- Keeps hands and dropped tools off live 104 V terminals inside a vehicle's hull. Fuses should stay visible.
- Datum: the plane of four posts' tops, M5 at x = ±42, y = ±235; x forward.
- The panel below is 106 x 490. Terminals are 14 below the datum; their screw heads reach to 5.6 below.
- A wall stands at x = -60 and rails at y = ±265. The top and front are open to the hand.
- Two groups of insulated plugs end 6 below the datum; their cables rise through, and they are pulled out upward: x within ±22, y from -48 to -4 and from -113 to -69. Thin leads rise within 10 of x = -39, y = 131.
- Two 11 mm cables leave forward at y = 205 and -217, their axes 7.5 below the datum.
- Must not feed a fire. 20 a year.

Three bends cover the top, the front and both ends: a 106 x 490 top, and a skirt and two end flaps that hang 36 below the posts' plane, past the terminals at 14. Clear V-0 polycarbonate, 2 mm thick, shows the fuses and doesn't shatter under a dropped spanner. It is routed flat, since a laser chars polycarbonate this thick, then bent hot.

A top and a skirt alone wouldn't be safe. Each end stops 20 short of its rail, a finger needs only 12, and the live terminal at y = -217 lies 28 inside the edge. So each end has a flap as deep as the skirt, which reaches 22 below the terminals. A round notch of radius 6 parts it from the skirt, since polycarbonate cracks from a sharp corner between two bends. That leaves a gap of 5 there, too narrow for a finger.

The openings lie over insulated parts only. Two windows of 50 x 50 leave 3 round the plug groups, and one of 20 x 24 passes the thin leads.

The cables leave through two notches 16 wide, open at the bottom, so these two can stay in place when the guard is lifted off. The plugs under the windows are pulled first. The notch's round top cuts half a millimetre into the cable's straight line, so each cable has to be dressed slightly downward there.

Four 5.5 holes fit the posts.

The model, in build123d:

```python
"""Power guard. Covers the live terminals from above, from the front and at both ends; a wall stands close behind."""

from build123d import *

SIDES = (-1, 1)  # right, left
CLEAR = {3: 3.4, 4: 4.5, 5: 5.5, 6: 6.6, 8: 9}
POWER_BASE = (106, 490, 12)
TERMINAL_H = 56
FUSE_Y = 175
FUSES_Y = -7
RETURN_Y = -110
MINUS_Y = -204
FUSE_POLE = 30
CONTACTOR_POLE = 13
PRECHARGE_AT = (-39, 131)
LUG_BARREL = (13, 12, 38)  # across, start, end
GUARD_T = 2
GUARD_H = 70
GUARD_SKIRT = 36
GUARD_NOTCH = 16
GUARD_CORNER = 6  # radius of the notch between the skirt and an end flap
GUARD_POSTS = [(a * 42, b * 235) for a in SIDES for b in SIDES]
GUARD_WINDOWS = [(0, FUSES_Y - 19, 50, 50), (0, RETURN_Y + 19, 50, 50), (*PRECHARGE_AT, 20, 24)]


def outline(points, plane=Plane.XY):
    """A face through (u, v) or (u, v, corner radius)."""
    with BuildSketch(plane) as sketch:
        with BuildLine():
            Polyline(*[p[:2] for p in points], close=True)
        make_face()
        for u, v, radius in (p for p in points if len(p) > 2):
            fillet(sketch.vertices().sort_by_distance((u, v, 0))[0], radius)
    return sketch.sketch


def faces_of(line, thickness):
    """Both faces of a sheet that lies to the right of a line through (u, v) or (u, v, inside radius)."""
    ways = [(Vector(b[:2]) - Vector(a[:2])).normalized() for a, b in zip(line, line[1:])]
    near, far = [], []
    for p, a, b in zip(line, ways[:1] + ways, ways + ways[-1:]):
        shift = Vector(a.Y + b.Y, -a.X - b.X) * (thickness / (1 + a.dot(b)))
        left = a.cross(b).Z > 0
        near.append((*p[:2], *(r + thickness * (not left) for r in p[2:])))
        far.append((p[0] + shift.X, p[1] + shift.Y, *(r + thickness * left for r in p[2:])))
    return near, far


def folded(line, thickness, plane):
    near, far = faces_of(line, thickness)
    return outline(near + far[::-1], plane)


LUG_Y = (FUSE_Y + FUSE_POLE, MINUS_Y - CONTACTOR_POLE)
GUARD_LINE = [(-POWER_BASE[0] / 2, GUARD_T), (POWER_BASE[0] / 2, GUARD_T, GUARD_T), (POWER_BASE[0] / 2, -GUARD_SKIRT)]
GUARD_ENDS = [(-POWER_BASE[1] / 2, -GUARD_SKIRT), (-POWER_BASE[1] / 2, GUARD_T, GUARD_T), (POWER_BASE[1] / 2, GUARD_T, GUARD_T), (POWER_BASE[1] / 2, -GUARD_SKIRT)]
GUARD_BEND = 2 * GUARD_T  # outside radius
NOTCH_Z = TERMINAL_H + LUG_BARREL[0] / 2 - GUARD_H - 3  # the middle of its round end


def guard_windows():
    with BuildSketch() as sketch:
        with Locations(*GUARD_POSTS):
            Circle(CLEAR[5] / 2)
        for x, y, wide, long in GUARD_WINDOWS:  # over insulated plugs only
            with Locations((x, y)):
                RectangleRounded(wide, long, 5)
    return sketch.sketch


with BuildPart() as guard:
    extrude(folded(GUARD_LINE, GUARD_T, Plane.XZ), amount=POWER_BASE[1] / 2 - GUARD_BEND, both=True)
    extrude(folded(GUARD_ENDS, GUARD_T, Plane.YZ.offset(-POWER_BASE[0] / 2)), amount=POWER_BASE[0] - GUARD_BEND, dir=(1, 0, 0))  # the end flaps
    with Locations(*[(POWER_BASE[0] / 2, s * POWER_BASE[1] / 2) for s in SIDES]):  # keeps the bends apart
        Cylinder(GUARD_CORNER, 4 * GUARD_SKIRT, mode=Mode.SUBTRACT)
    extrude(guard_windows(), amount=GUARD_T, mode=Mode.SUBTRACT)
    with BuildSketch(Plane.YZ.offset(POWER_BASE[0] / 2)):  # for the battery's cables
        with Locations(*[(y, NOTCH_Z - GUARD_SKIRT) for y in LUG_Y]):
            SlotCenterToCenter(2 * GUARD_SKIRT, GUARD_NOTCH, rotation=90)
    extrude(amount=-GUARD_T, mode=Mode.SUBTRACT)

result = guard.part
```
